Five a year are needed of the printed sensor sheet for a robotic hand's palm, a flat plate 74 mm wide with side edges of 2.5 mm radius, which starts 24 mm from the wrist joint's face (x 0) and ends in a curved front. It carries eight sensor pads 7 mm across at x 48 and 90 mm, y ±9.25 and ±27.75 mm, and four seals 11 mm wide in the same lanes near the front, and a fifth, 5.5 mm wide, on the plate's thumb side at x 66 mm, about 3.6 mm above the sole, and it should give way when an 80 mm ball is pressed into the palm. Its tracks end in an 18-way, 0.5 mm pitch socket at x 42, which opens to the little finger's side 2.5 mm inside the plate's edge and about 12 mm above the sole, leans 5° down toward the fingers, and grips 3.5 mm of film with a 0.1 mm stiffener, 0.3 mm thick in all; the thumb's root juts out over the other side.

The socket's 0.3 mm, less the stiffener, gives a film of 0.2 mm. PET takes the printed tracks while flat, is cut by laser, and keeps its shape when formed warm over a simple former.

Flat film lies hard on the plate and has nothing to give under a ball. So five lengthwise wrinkles, with bends of 0.8 mm radius and flanks at 40°, hold spare width. They stand up to 2.6 mm high and lie between the lanes, clear of every pad and seal, which need flat film.

The sheet turns up round both sides of the plate, which holds it against sideways drag. On the thumb's side its edge dips to pass under the root. Left open, the wrinkles' ends would catch a sample: the one between the middle and index fingers ends 2.2 mm off the plate, and at the wrist end they stand up to 2.6 mm off it. So once the sheet is fitted, both ends of each wrinkle are closed with a bead of soft silicone that slopes down to the plate. The model lacks these beads. To leave the beads room, the front is set 3 mm back along the hand, which is at least 2.5 mm square to the plate's slanting edge, and the back edge lies at x 26.5 mm, 2.5 mm inside the plate's. The front follows the plate's curve: cut straight from lane to lane and only 0.6 mm back, the film would reach the plate's edge between the ring and little fingers.

A tail 9.5 mm wide, enough for 18 tracks, rises from the little finger's side. It turns in to the socket over a 1.5 mm radius.

The part in FreeCAD (millimetres):

```python
"""Palm skin."""

import math

import FreeCAD as App
import Part
from FreeCAD import Vector

BOARD_T = 1.6
HEEL_FRONT = 24
ARCH, ARCH_AT = 5, (60, 0, -8)  # the socket and the tail lean that many degrees down toward the fingers, about this point
LANE = 18.5
PALM_SOLE = -13
EDGE_R = 2.5
FINGERS = {"index": (124, 1.5 * LANE), "middle": (130, 0.5 * LANE), "ring": (121, -0.5 * LANE), "little": (114, -1.5 * LANE)}
PALM_SHORT = 8.5
PALM_CORNER = 2.5
SKIN_T = 0.2
WRINKLES = (((-20.8, 2.8), (-20.3, 0.3)), ((-15, 0.4), (-16.9, 0.9)), ((-4.2, 0.3), (-1.3, 1.2)), ((1.8, 3.4), (2.2, 0.3)), ((21.5, 0.8), (18.2, 3)))
WRINKLE_TURN, WRINKLE_R, SKIN_FRONT = 40, 0.8, 124
SKIN_EDGES = {-1: ((26.5, -5.5),), 1: ((26.5, -10), (33, -10), (30, -4), (35, 0), (45, -0.5), (48, -6.2), (82, -6.2), (85, -3.5), (108, -5))}
TAIL_W, TAIL_R, TAIL_IN = 9.5, 1.5, 3.5  # the skin's tail for an 18-way 0.5 mm socket: width, bend, length in the socket
STIFFENER_T = 0.1  # under the tail's end, which it brings to the 0.3 mm that the socket grips
SKIN_MOUTH = -3.75
SKIN_SLOT = 0.7
HAND_BOARD = {"at": (39, -18.5), "z": -4.5, "skin": (2.7, -12.25)}


def polar(r, angle):
    return r * math.cos(math.radians(angle)), r * math.sin(math.radians(angle))


def yz(point):
    return Vector(0, point.real, point.imag)


def slab(points, y0, y1):
    """A side view (x, z), from y0 to y1."""
    corners = [Vector(x, min(y0, y1), z) for x, z in points]
    return Part.Face(Part.makePolygon([*corners, corners[0]])).extrude(Vector(0, abs(y1 - y0), 0))


ARCHED = App.Placement(Vector(), App.Rotation(Vector(0, 1, 0), ARCH), Vector(*ARCH_AT))  # the back of the palm, seen from the wrist's axis
BOARD_PLACE = Vector(*HAND_BOARD["at"], HAND_BOARD["z"])


def bent_line(start, way, run, out=0.0):
    """A run of straights, each with the turn and radius that follow it, or a line that far to its right."""
    at, edges = start - 1j * way * out, []
    for length, turn, radius in run:
        if length:
            end = at + way * length
            edges.append(Part.LineSegment(yz(at), yz(end)).toShape())
            at = end
        if turn:
            centre = at + 1j * way * (math.copysign(radius, turn) + out)
            half = complex(*polar(1, turn / 2))
            end = centre + (at - centre) * half**2
            edges.append(Part.Arc(yz(at), yz(centre + (at - centre) * half), yz(end)).toShape())
            at = end
            way *= half**2
    return edges


def film_section(start, way, run, thick):
    """The section of a film whose inner face follows the run."""
    inner, outer = (bent_line(start, way, run, out) for out in (0, thick))
    first = Part.makeLine(outer[0].Vertexes[0].Point, inner[0].Vertexes[0].Point)
    last = Part.makeLine(inner[-1].Vertexes[-1].Point, outer[-1].Vertexes[-1].Point)
    return Part.Wire([*inner, last, *reversed(outer), first])


def palm_front(short=0.0):
    """The places (x, y) of the palm's front edge, from the little finger's side."""
    lanes = [(x - PALM_SHORT - short, y) for x, y in reversed(list(FINGERS.values()))]
    return [(lanes[0][0] - PALM_CORNER, -2 * LANE - 1), *lanes, (lanes[-1][0] - PALM_CORNER, 2 * LANE + 1)]


def ahead_of(front, far):
    """What lies between x = far and a smooth curve through the front's places, like the plate's own."""
    places = [Vector(x, y, 0) for x, y in front]
    curve = Part.BSplineCurve()
    curve.interpolate(places)
    rest = Part.makePolygon([places[-1], Vector(far, places[-1].y, 0), Vector(far, places[0].y, 0), places[0]])
    return Part.Face(Part.Wire([curve.toShape(), *rest.Edges]))


# The film stops short of the plate at both ends. There a bead of soft silicone, laid once it is fitted, closes each wrinkle and slopes down to the plate.
PALM_SKIN_BACK, SKIN_SHORT, SKIN_SIDE = HEEL_FRONT + 2.5, 3, 12


def sole_run(end):
    """The palm film's section (y, z) at the heel (0) or the fingers (1), from the little finger's side: its start, its way and its run."""
    run, y, (cos, sin) = [(SKIN_SIDE, 90, EDGE_R)], EDGE_R - 2 * LANE, polar(1, WRINKLE_TURN)
    for at, flank in (wrinkle[end] for wrinkle in WRINKLES):
        half = 2 * WRINKLE_R * sin + flank * cos
        run += [(at - half - y, -WRINKLE_TURN, WRINKLE_R), (flank, 2 * WRINKLE_TURN, WRINKLE_R), (flank, -WRINKLE_TURN, WRINKLE_R)]
        y = at + half
    return complex(-2 * LANE, PALM_SOLE + EDGE_R + SKIN_SIDE), -1j, [*run, (2 * LANE - EDGE_R - y, 90, EDGE_R), (SKIN_SIDE, 0, 0)]


SKIN_PLACE = BOARD_PLACE + Vector(*HAND_BOARD["skin"], BOARD_T) + Vector(0, SKIN_MOUTH, 0)
TAIL_BEND = ARCHED * App.Placement(Vector(SKIN_PLACE.x, TAIL_R - 2 * LANE, SKIN_PLACE.z + SKIN_SLOT + STIFFENER_T - TAIL_R), App.Rotation())  # on the axis of the tail's bend
TAIL_ROOT, TAIL_REACH = 6, SKIN_PLACE.y + TAIL_IN - TAIL_BEND.Base.y

front, far = palm_front(SKIN_SHORT), SKIN_FRONT + 1
sections = [film_section(*sole_run(end), SKIN_T).translated(Vector(x, 0, 0)) for end, x in enumerate((PALM_SKIN_BACK, SKIN_FRONT))]
skin = Part.makeLoft(sections, True, True)
skin = skin.cut(ahead_of(front, far).translated(Vector(0, 0, 2 * PALM_SOLE)).extrude(Vector(0, 0, SKIN_SIDE - 2 * PALM_SOLE)))
for side, edge in SKIN_EDGES.items():
    skin = skin.cut(slab([(0, edge[0][1]), *edge[1:], (far, edge[-1][1]), (far, SKIN_SIDE), (0, SKIN_SIDE)], 0, side * 3 * LANE))

# The tail, from its end in the socket, over the bend and down to its root
tail_run = [(TAIL_REACH, 90, TAIL_R), (TAIL_ROOT, 0, 0)]
tail = Part.Face(film_section(complex(TAIL_REACH, TAIL_R), -1, tail_run, SKIN_T))
tail = tail.translated(Vector(-TAIL_W / 2, 0, 0)).extrude(Vector(TAIL_W, 0, 0))
skin = skin.fuse(tail.transformed(TAIL_BEND.toMatrix())).removeSplitter()

result = skin
Part.show(result)
```
